The electronics of a mobile robot are to be wired on the bench and dropped into its side bay as one unit. Design the carrier. The origin is its centre, x across, y along.

- Bay: 195 × 910 mm.
- Ten boxes, 7.5 kg in all, with feet up to 168 mm wide. Each has M4 screws at x = ±77 mm, 10 mm long through a 3 mm foot, at y = ±391, ±341, −275, −182, −92, 110, 180 and 260 mm.
- A circuit board on M3 spacers at x = ±75, y = −25 and 65 mm.
- Six M5 spacers on the vehicle's floor, 12 mm high, at x = ±62, y = ±418 and −50 mm.
- Boxes must come off from above, with no nuts.
- Sag under 0.5 mm at rest.
- 200 a year.

Removal from above means threads in the carrier itself, so it is a flat plate thick enough to tap. At 6 mm, an M4 screw engages one and a half diameters. Its tip shows 1 mm below, which the 12 mm spacers clear.

The plate is 176 × 860 mm: 4 mm beyond the widest feet on each side, and loose enough in the bay to lower in fully wired. Corners have 6 mm radii.

The longest span is 468 mm. Boxes and plate weigh about 47 N there, which gives a sag of 0.3 mm in aluminium. 5052 keeps the whole plate to 2.4 kg and needs no paint, so metal boxes sit on bare metal.

One laser program cuts the outline and six 5.5 mm clearance holes, and marks the centres of twenty M4 and four M3 threads. Their core holes, 3.3 and 2.5 mm, are too narrow for a clean laser cut through 6 mm of aluminium, so they are drilled and then tapped. There is no other work.

CAD program (build123d, mm):

```python
"""Main tray."""

from build123d import *

CLEAR = {3: 3.4, 4: 4.5, 5: 5.5, 6: 6.6, 8: 9, 10: 11, 12: 13.5}
TRAY_W = 176
TRAY_T = 6
MAIN_TRAY_L = 860
POWER_TRAY_L = 206
IO_BOARD_Y = 20
IO_BOARD_HOLES = (150, 90)
FOOT_EAR = 7
MAIN_UNITS = {
    "Traction drive": (140, 44, 110, [(0, -341), (0, 341)]),
    "Steering drive": (140, 32, 80, [(0, -391), (0, 391)]),
    "Navigation computer": (140, 62, 120, [(0, -275)]),
    "Safety controller": (140, 100, 110, [(0, -182)]),
    "Ethernet switch": (140, 56, 95, [(0, -92)]),
    "Converter": (140, 40, 98, [(0, 110)]),
    "Brake release unit": (140, 60, 90, [(0, 180)]),
    "Bus block": (140, 70, 45, [(0, 260)]),
}
POWER_UNITS = {
    "Fuse holder": (110, 44, 46, [(0, -80)]),
    "Pump controller": (140, 44, 110, [(0, -34)]),
    "Contactor": (52, 52, 62, [(-42, 16), (42, 16)]),
    "Isolator": (110, 56, 70, [(0, 72)]),
}


def grid(xs, ys):
    return [(x, y) for x in xs for y in ys]


def four(x, y):
    return grid((-x, x), (-y, y))


def ears(length, x=0, y=0):
    """The two screws of a bought box."""
    return [(x + side * (length / 2 + FOOT_EAR), y) for side in (-1, 1)]


MAIN_TRAY_SCREWS, POWER_TRAY_SCREWS = four(TRAY_W / 2 - 26, MAIN_TRAY_L / 2 - 12), four(TRAY_W / 2 - 9, POWER_TRAY_L / 2 - 12)
MAIN_TRAY_SCREWS += [(x, -50) for x, _ in MAIN_TRAY_SCREWS[::2]]
MAIN_UNIT_SCREWS, POWER_UNIT_SCREWS = ([p for length, _, _, places in units.values() for at in places for p in ears(length, *at)] for units in (MAIN_UNITS, POWER_UNITS))
IO_BOARD_SCREWS = four(IO_BOARD_HOLES[0] / 2, IO_BOARD_HOLES[1] / 2)
SUB = Mode.SUBTRACT


def circles(points, d, mode=SUB):
    with Locations(*points):
        Circle(d / 2, mode=mode)


length = MAIN_TRAY_L
screws = MAIN_TRAY_SCREWS
units = MAIN_UNIT_SCREWS
posts = [(x, IO_BOARD_Y + y) for x, y in IO_BOARD_SCREWS]

with BuildPart() as plate:
    with BuildSketch():
        RectangleRounded(TRAY_W, length, 6)
        circles(screws, CLEAR[5])
        circles(units, 4)
        if posts:
            circles(posts, 3)
    extrude(amount=TRAY_T)

result = plate.part
```
